Side wall of a toy car's open cockpit, behind the door opening. It joins floor, seat and roll hoop, without glue. Use x from the front axle and z from the floor top.

The floor is 3 mm thick and has a slot at x = 153 to 165. An upright seat support at x = 150 to 153 sends a tab through the wall at z = 12.5 to 19.3. The 3 mm seat plate lies at z = 35.3 and slides in from the front, with its ear ending at x = 158. The roll hoop, at x = 172 to 175, comes down from above; its slot straddles the wall up to z = 31.8, and above that it is solid.

Children will lift the 875 g car by the hoop, which pulls up through the seat on both walls. The wall should leave the doorway ahead of x = 143 open and stay below z = 65. We need 4,000 a year.

Lifting by the hoop puts 8.6/2 = 4.3 N on each wall, so the wall must hook into the floor as well as stand on it. I laser-cut it from 3 mm plywood with a barbed spring latch at the foot. The barb stands out 0.3 mm, so it bears 4.3/(0.3 × 3) = 4.8 N/mm². Two slits beside the latch give it the length to flex.

The seat's slot is open at the front and closed above and below. The seat slides in, then cannot rise, and it ties the hoop down. A closed slot lower down takes the support's tab.

At the rear, a tongue 31 mm high fills the hoop's slot as a half lap. Above it the wall steps back to x = 172 and meets the hoop's front face up to z = 63.3. The front edge is upright to z = 50, then curves back to the top, which keeps the doorway open.

The model, in FreeCAD:

```python
"""Cab side, drawn lying flat: x from the front axle, y up from the floor top (the brief's z), thickness along z."""

import FreeCAD as App
import Part
from FreeCAD import Vector
from math import sin, tan


class Via(tuple):
    """A point that an arc passes through, between its neighbours."""


PLY = 3                     # sanded sheets, sorted to 0.1 either way; each batch is measured, and its slots are set on a test comb
GRIP = 0.1                  # a slot is so much smaller than its tab
LEAD = 0.5                  # lead-in on tabs
NOSE = 2.5                  # a latch stands so far out of its slot
BARB, BARB_LAND = 0.3, 0.2  # behind a ramp of 25 degrees
CATCH_PLAY = 0.35           # a barb stands so far behind what it holds, so that it always springs out
LAP_H = 31
SUPPORT_X, SUPPORT_TAB = 150, (12.5, 19.3)
CAB_X, CAB_SHOULDER, CAB_TOP_X, CAB_H, CAB_LATCH = 143.5, 50, 166, 63.3, (153, 165)
SEAT_Z = 35.3
SEAT_EAR_X = 158
HOOP_X = 172
COVER_X = HOOP_X + PLY


def contour(points):
    """The closed line through an outline's corners."""
    run = []
    for before, here, after in zip([points[-1], *points], points, [*points[1:], points[0]]):
        if len(here) == 2:
            run.append(here if isinstance(here, Via) else Vector(*here, 0))
            continue
        corner, radius = Vector(here[0], here[1], 0), here[2]
        a, b = ((Vector(p[0], p[1], 0) - corner).normalize() for p in (before, after))
        half = a.getAngle(b) / 2
        middle = corner + (a + b).normalize() * (radius / sin(half) - radius)
        run += [corner + a * (radius / tan(half)), Via((middle.x, middle.y)), corner + b * (radius / tan(half))]
    edges = []
    for before, here, after in zip([run[-1], *run], run, [*run[1:], run[0]]):
        if isinstance(here, Via):
            edges.append(Part.Arc(before, Vector(*here, 0), after).toShape())
        elif not isinstance(after, Via) and (after - here).Length > 1e-6:
            edges.append(Part.LineSegment(here, after).toShape())
    return Part.Wire(edges)


def plate(points):
    return Part.Face(contour(points)).extrude(Vector(0, 0, PLY))


def ply(start):
    """The span that a plate takes up."""
    return start, start + PLY


def slot(us, vs):
    return Part.makeBox(us[1] - us[0] - GRIP, vs[1] - vs[0] - GRIP, PLY,
                        Vector(us[0] + GRIP / 2, vs[0] + GRIP / 2, 0))


LATCH_TIP = -PLY - NOSE
LATCH_GAP = [(-5.6, 0), (-5.6, LATCH_TIP - 1), (-4.1, LATCH_TIP - 1), (-4.1, 0)]
SLANTED_SLIT = [*LATCH_GAP[:3], (-4.1, -0.3, 3), (3.3, 7.2), Via((4.4, 9.3)), (2.3, 8.2)]
THIN_SLIT = [(0, 0), (1.1, 0), (7.3, 5.7), Via((7.3, 6.2)), (6.8, 6.3)]
LATCH_RELIEF = (5, 0.7)


def latch(span):
    """The tab, and the openings that make it spring."""
    width, place = span[1] - span[0], Vector(span[1], 0, 0)
    catch = -PLY - CATCH_PLAY
    tab = plate([(-width, 0), (-width, catch - LEAD), (LEAD * 3 - width, LATCH_TIP), (-0.6, LATCH_TIP),
                 (BARB, catch - BARB_LAND), (BARB, catch), (0, catch), (0, 0)])
    openings = [plate(slit) for slit in (SLANTED_SLIT, THIN_SLIT)]
    openings.append(Part.makeBox(*LATCH_RELIEF, PLY, Vector(-width - LATCH_RELIEF[0], 0, 0)))
    return tab.translated(place), [opening.translated(place) for opening in openings]


side = plate([(CAB_X, 0), (COVER_X, 0), (COVER_X, LAP_H), (HOOP_X, LAP_H), (HOOP_X, CAB_H), (CAB_TOP_X, CAB_H),
              Via((CAB_X + 9.5, CAB_H - 3.5)), (CAB_X, CAB_SHOULDER)])
tab, openings = latch(CAB_LATCH)
part = side.fuse(tab).removeSplitter()
for opening in [*openings,
                slot((CAB_X - 1, SEAT_EAR_X), ply(SEAT_Z)),
                slot(ply(SUPPORT_X), SUPPORT_TAB)]:
    part = part.cut(opening)

result = part.removeSplitter()
Part.show(result)
```
